This part carries the electronics inside a pressure barrel of 202 mm bore. Datum: barrel middle; x astern, y across, z up from the axis.

It meets the stern cap's face at x 210, with M4 threads at y ±76.3, z -51.4 and y ±65.1, z -65.1, reached from the bow. A support ring meets it at x -198, with M4 clearance holes at y ±76, z -38.

The upper seat is z -22. M3 points on top: drivers x 123/177, y ±14/±42/±70; power board x 32/110, y 0/±80; control board x -90/-20, y ±60; attitude sensor x -139/-117, y 61/79; camera bracket x -186/-173, y 56. Computer, M2.5: x -159.5/-110.5, y -79/-21. Underneath: modem x -89/-31, y ±21; converter x -135, y -45/25.

Cables cross from below near x 6. Contents: about 1 kg, 30 W. Ten yearly.

Heat and two end fixings point to one folded sheet: 3 mm 5052, which conducts well and bends without cracking. It is cut by laser and anodised black to radiate to the barrel.

The flat is 180 mm wide and 408 mm long over its lips. Both lips are trimmed to a 97 mm radius, so they clear the bore by 4 mm. The bow lip stops at z -46 and is tapped M4 for the support ring.

The stern lip reaches lower, in two ears with the four cap screws. Those screws lie below the bow lip, so a straight driver reaches them from the bow while the support ring is off. The ring spans radii of 79 to 100.5 mm and would cover the screws, at 92 mm, so it goes on after them and comes off first. The ears also lead heat into the cap, with the drivers close by. Between them the lip is cut away for cables.

A window of 26 x 130 mm lies in the free strip between the two large boards. Boards stand on 22 clinched standoffs, in 4.2 mm holes. Cased units and the camera bracket screw into 16 M3 threads in the sheet.

The model, in FreeCAD:

```python
"""Tray. Carries drivers and boards; their 30 W at full thrust pass through its pasted ears into the stern cap, and from its black faces to the barrel."""

import FreeCAD as App
import Part
from FreeCAD import Vector
from math import cos, radians, sin

CLEAR = {2: 2.4, 2.5: 2.7, 3: 3.4, 4: 4.5, 5: 5.5, 6: 6.6}
BARREL_L = 464
BARREL_END = BARREL_L / 2
SPIGOT_L = 22
TRAY_T, TRAY_W, TRAY_TOP, TRAY_BOW, TRAY_STERN = 3, 180, -22, -198, BARREL_END - SPIGOT_L
TRAY_LIP, TRAY_R, BULKHEAD_SCREW_Y, BULKHEAD_SCREW_Z = -46, 97, 76, -38  # the lips stay well inside the bulkhead's rim
EAR_Y, EAR_Z, EAR_SCREW_R, EAR_SCREW_DIPS = 57, -74, 92, (34, 45)  # the stern lip's ears hang below the bow lip, where a straight driver reaches
TRAY_WINDOW, TRAY_WINDOW_R = (6, 26, 130), 8  # x, length, width
STANDOFF_D = 4.2
DRIVER_X = 150
DRIVER_PITCH = 28
DRIVER_HOLES = 54
DRIVER_YS = [(k - 2.5) * DRIVER_PITCH for k in range(6)]
POWER_X = 71
POWER_SIZE = (88, 170)
BOARD_EDGE = 5
CONTROL_X, CONTROL_SIZE = -55, (80, 130)
COMPUTER_AT = (-135, -40)
COMPUTER_HOLES = (58, 49)
COMPUTER_HOLES_OFF = 10
MODEM_AT = (-60, 0)
MODEM_HOLES = (58, 42)
ATTITUDE_AT = (-128, 70)
ATTITUDE_HOLES = (22, 18)
LOGIC_AT = (-135, -10)
LOGIC_HOLES = 70
SERVO_FOOT_Y = 64
SERVO_FOOT_XS = (-186, -173)


def corners(size, at=(0, 0), inset=0):
    """The four corners of a rectangle, moved in by inset."""
    return [(at[0] + i * (size[0] / 2 - inset), at[1] + j * (size[1] / 2 - inset)) for i in (-1, 1) for j in (-1, 1)]


def polar(r, angle):
    return r * cos(radians(angle)), r * sin(radians(angle))


EAR_SCREWS = [polar(EAR_SCREW_R, side * (90 - dip) - 90) for side in (-1, 1) for dip in EAR_SCREW_DIPS]  # y, z
BULKHEAD_SCREWS = [(side * BULKHEAD_SCREW_Y, BULKHEAD_SCREW_Z) for side in (-1, 1)]
CONTROL_HOLES = corners(CONTROL_SIZE, inset=BOARD_EDGE)
POWER_HOLES = [*corners(POWER_SIZE, inset=BOARD_EDGE), (BOARD_EDGE - POWER_SIZE[0] / 2, 0), (POWER_SIZE[0] / 2 - BOARD_EDGE, 0)]
TOP_STANDOFFS = [*[(POWER_X + x, y) for x, y in POWER_HOLES], *[(CONTROL_X + x, y) for x, y in CONTROL_HOLES], *corners(ATTITUDE_HOLES, ATTITUDE_AT)]
COMPUTER_SCREWS = corners(COMPUTER_HOLES, (-COMPUTER_HOLES_OFF, 0))
COMPUTER_STANDOFFS, MODEM_STANDOFFS = [(COMPUTER_AT[0] - y, COMPUTER_AT[1] + x) for x, y in COMPUTER_SCREWS], corners(MODEM_HOLES, MODEM_AT)
DRIVER_SCREWS = [(DRIVER_X + dx, y) for y in DRIVER_YS for dx in (-DRIVER_HOLES / 2, DRIVER_HOLES / 2)]
LOGIC_SCREWS = [(LOGIC_AT[0], LOGIC_AT[1] + dy) for dy in (-LOGIC_HOLES / 2, LOGIC_HOLES / 2)]
SERVO_FOOT_SCREWS = [(x, SERVO_FOOT_Y - 8) for x in SERVO_FOOT_XS]


def edges_of_length(shape, length):
    return [e for e in shape.Edges if abs(e.Length - length) < 1e-6]


def bore(d, depth, x, y, z):
    """A drill along the barrel that ends at x."""
    return Part.makeCylinder(d / 2, depth, Vector(x - depth, y, z), Vector(1, 0, 0))


TRAY_CLINCHES = [*TOP_STANDOFFS, *COMPUTER_STANDOFFS, *MODEM_STANDOFFS]
TRAY_TAPS = [*DRIVER_SCREWS, *LOGIC_SCREWS, *SERVO_FOOT_SCREWS]

# the folded sheet
under = TRAY_TOP - TRAY_T
section = [
    (TRAY_BOW, TRAY_LIP),
    (TRAY_BOW, TRAY_TOP),
    (TRAY_STERN, TRAY_TOP),
    (TRAY_STERN, EAR_Z),
    (TRAY_STERN - TRAY_T, EAR_Z),
    (TRAY_STERN - TRAY_T, under),
    (TRAY_BOW + TRAY_T, under),
    (TRAY_BOW + TRAY_T, TRAY_LIP),
]
points = [Vector(x, -TRAY_W / 2, z) for x, z in section]
tray = Part.Face(Part.makePolygon(points + points[:1])).extrude(Vector(0, TRAY_W, 0))
for level, radius in ((TRAY_TOP, 2 * TRAY_T), (under, TRAY_T)):
    folds = [e for e in edges_of_length(tray, TRAY_W) if abs(e.CenterOfMass.z - level) < 1e-6]
    tray = tray.makeFillet(radius, folds)

# the lips follow the barrel, and the stern lip is open between its ears
tray = tray.common(Part.makeCylinder(TRAY_R, BARREL_L, Vector(-BARREL_END, 0, 0), Vector(1, 0, 0)))
gap = Part.makeBox(BARREL_END, 2 * EAR_Y, TRAY_R, Vector(0, -EAR_Y, TRAY_LIP - TRAY_R))
gap = gap.makeFillet(TRAY_T, edges_of_length(gap, BARREL_END))
tray = tray.cut(gap)

# window and holes
window_x, window_l, window_w = TRAY_WINDOW
window = Part.makeBox(window_l, window_w, TRAY_T, Vector(window_x - window_l / 2, -window_w / 2, under))
window = window.makeFillet(TRAY_WINDOW_R, edges_of_length(window, TRAY_T))
cuts = [window]
for holes, d in ((TRAY_CLINCHES, STANDOFF_D), (TRAY_TAPS, 3)):
    cuts += [Part.makeCylinder(d / 2, TRAY_T, Vector(x, y, under)) for x, y in holes]
for x, screws, d in ((TRAY_BOW + TRAY_T, BULKHEAD_SCREWS, 4), (TRAY_STERN, EAR_SCREWS, CLEAR[4])):
    cuts += [bore(d, TRAY_T, x, y, z) for y, z in screws]

result = tray.cut(cuts).removeSplitter()
Part.show(result)
```
